Job: close the top of a weatherproof box that holds a robot's firing electronics, and carry a small aerial.

The box is 117 × 188 mm outside with 4 mm corners and 8 mm walls. Measured from its centre, x along the short side, it has M3 threads in the rim at x ±54.5 and y 0 and ±89. A 2 mm rubber gasket lies on the rim and should be squeezed by 0.4 mm.

The aerial stands at x −34, y 55. It has a 14 mm hexagon base and an M4 stud that reaches 7 mm below it; its nut is 3.2 mm high. The base is glued to the lid, which seals the stud's hole. The box sits on the open deck in rain and gets knocked by gear. 50 a year.

This is a flat cover, so it stays a flat plate: 6061 sheet, 117 × 188 mm, with the box's 4 mm corners so that no edge stands out to catch.

The aerial limits the thickness. Its stud reaches 7 mm and the nut takes 3.2, so anything over 3.8 mm would leave the nut short of thread. I take 3 mm, which lets the stud stand 0.8 mm through the nut. With screws up to 109 mm apart, the gasket needs that stiffness and a soft rubber too. Solid rubber takes some 0.5 MPa to give 0.4 mm in 2, which is 4 N per mm of the 8 mm rim; that would bow a 50 mm wide strip of a 2 mm lid by about 3 mm, and of this one by 0.9 mm, so midway along the short sides the gasket would not be squeezed at all and rain would get in. So I ask the gasket's designer to make it, still 2 mm thick, of closed-cell sponge rubber that gives the 0.4 mm at 0.05 MPa or less. The bow is then about 0.1 mm; a 2 mm lid would still bow by 0.3 mm and leave only 0.1 mm of squeeze. Sponge that soft doesn't stop the screws, so they go in with threadlocker and are turned 0.8 of a turn past first touch, which is 0.4 mm at their 0.5 mm pitch.

Six 3.4 mm holes match the rim's threads, and one of 4.5 mm takes the stud. All are cut by laser with the outline, so nothing is left to machine. Powder coat protects it from weather and scuffs.

CAD program (build123d, mm):

```python
"""Deck box lid."""

from collections import namedtuple
from build123d import *

NZ = (0, 0, -1)
BOTH = (-1, 1)
PITCH = {3: 0.5, 4: 0.7, 5: 0.8, 6: 1, 8: 1.25, 10: 1.5, 12: 1}  # ISO metric; M12 is the fine thread
CLEARANCE = {3: 3.4, 4: 4.5, 5: 5.5, 6: 6.6, 8: 9}  # ISO 273, medium
SUNK_HEAD = 2.24  # ISO 10642 head, in diameters
Bore = namedtuple("Bore", "kind d at along depth blind pitch", defaults=[None])


def bores(kind, d, points, along, depth, blind=False):
    """Holes from their mouths inward: "clear", "sunk" or "tap" for a screw of size d, "drill" or "ream" of diameter d."""
    return [Bore(kind, d, tuple(p), along, depth, blind) for p in points]


def pitch_of(hole):
    return hole.pitch or PITCH[hole.d]


def downward(kind, d, points, top, depth=None):
    """Holes down from the face at z = top: through to z = 0, or blind if a depth is given."""
    return bores(kind, d, [(x, y, top) for x, y in points], NZ, depth or top, bool(depth))


GASKET_T = 2  # closed-cell sponge rubber, before it is squeezed
BOX = (117, 188, 26)
BOX_WALL = 8
LID_T = 3  # stiff enough to press the gasket between screws 109 apart
LID_SCREWS = [(i * (BOX[0] - BOX_WALL) / 2, j * (BOX[1] - BOX_WALL - 2) / 2) for i in BOTH for j in (-1, 0, 1)]
STUB_AT = (-34, 55)
LID_SCREW_HOLES, LID_GASKET_HOLES = (downward("clear", 3, LID_SCREWS, t) for t in (LID_T, GASKET_T))
LID_HOLES = LID_SCREW_HOLES + downward("clear", 4, [STUB_AT], LID_T)


def outline(points, plane=Plane.XY):
    """A closed outline through corners, rounded where a corner has a radius."""
    flat = [p[:2] for p in points]
    area = sum(a[0] * b[1] - a[1] * b[0] for a, b in zip(flat, flat[1:] + flat[:1]))
    with BuildSketch(plane) as sketch:
        Polygon(*(flat if area > 0 else flat[::-1]), align=None)
        for x, y, radius in (p for p in points if len(p) == 3):
            fillet(sketch.vertices().sort_by_distance((x, y, 0))[0], radius)
    return sketch.sketch


def section(points):
    """Half the section (radius, z) of a round piece."""
    return outline(points, Plane.XZ)


def drill_size(hole):
    """The drill that opens a hole, and how deep its full diameter goes."""
    if hole.kind == "tap":
        return round(hole.d - pitch_of(hole) + 0.01, 1), hole.depth + 2 * pitch_of(hole) * hole.blind
    if hole.kind == "ream":
        return (round(round(hole.d, 1) - 0.15, 2) if hole.d <= 13.1 else round(hole.d) - 0.25), hole.depth + hole.blind
    return (hole.d if hole.kind == "drill" else CLEARANCE[hole.d]), hole.depth


def drill(holes):
    """Cuts holes in the piece being built; blind ones end in the drill's point, reamed seats have a lead-in."""
    cutters = []
    for hole in holes:
        core, deep = drill_size(hole)
        r = (hole.d if hole.kind in ("tap", "ream") else core) / 2
        mouth = SUNK_HEAD * hole.d / 2 if hole.kind == "sunk" else r + (0.3 if hole.kind == "ream" else 0)
        points = [(0, 0), (mouth, 0)] + [(r, mouth - r)] * (mouth > r) + [(r, hole.depth)]
        if hole.blind and deep > hole.depth:
            points += [(core / 2, hole.depth), (core / 2, deep)]
        points.append((0, deep + 0.3 * core * hole.blind))
        cutters.append(Plane(hole.at, z_dir=hole.along) * Solid.revolve(section(points).face(), 360, Axis.Z))
    add(cutters, mode=Mode.SUBTRACT)


with BuildPart() as lid:
    with BuildSketch():
        RectangleRounded(BOX[0], BOX[1], 4)
    extrude(amount=LID_T)
    drill(LID_HOLES)

result = lid.part
```
